Fitters reach the camera, the badge reader and the stop button of a warehouse robot through an opening in the back of its mast. The opening needs a cover.

- The mast's back is flat, 160 wide, of 1.5 mm painted steel.
- The opening is 90 wide and 216 high with R8 corners. Round it are six M4 threads, 54 to either side of its middle, at mid-height and 105 above and below.
- Cartons on the deck come within 28 mm of the mast's back.
- The cover comes off with a hand tool and is handled bare-handed.
- It carries no load but a carton that leans on it.
- The shop's tumbler takes no sheet longer than 150 times its thickness.
- Yearly need: 300.

A flat sheet screwed over the opening is enough. It is 1.5 mm DC01, laser cut and powder coated like any steel sheet on show.

At 124 x 250 it laps the opening by 17 mm all round. This puts the six 4.5 mm holes on solid metal, 9 mm outside the opening and 8 mm inside the cover's side edges. With a button head on top it stands less than 4 mm out, far from the cartons.

Its length is 167 times its thickness, too limp for the tumbler. The outer edge is therefore brushed while flat to a 0.3 mm break on both faces, so that it doesn't cut a fitter's hand. The screw holes stay square, since the heads cover them. The corners are R8.

The model, in CadQuery:

```python
"""Mast door."""

import cadquery as cq

CLEAR = {3: 3.4, 4: 4.5, 5: 5.5, 6: 6.6, 8: 9}  # ISO 273 clearance holes
EDGE_BREAK = 0.3
MAST_T = 1.5
DOOR = (124, 250)
DOOR_SCREWS = [(x, z) for x in (-54, 54) for z in (-105, 0, 105)]

brushed = True

door = (
    cq.Workplane("XY")
    .box(*DOOR, MAST_T, centered=(True, True, False))
    .edges("|Z")
    .fillet(8)
    .faces(">Z")
    .workplane(origin=(0, 0, MAST_T))
    .pushPoints(DOOR_SCREWS)
    .hole(CLEAR[4])
)
if brushed:
    # the screw holes are covered by screw heads, and keep their edges
    door = (
        door.faces("<Z or >Z")
        .edges()
        .filter(lambda e: e.geomType() == "LINE" or e.radius() > CLEAR[4])
        .chamfer(EDGE_BREAK)
    )

result = door
```
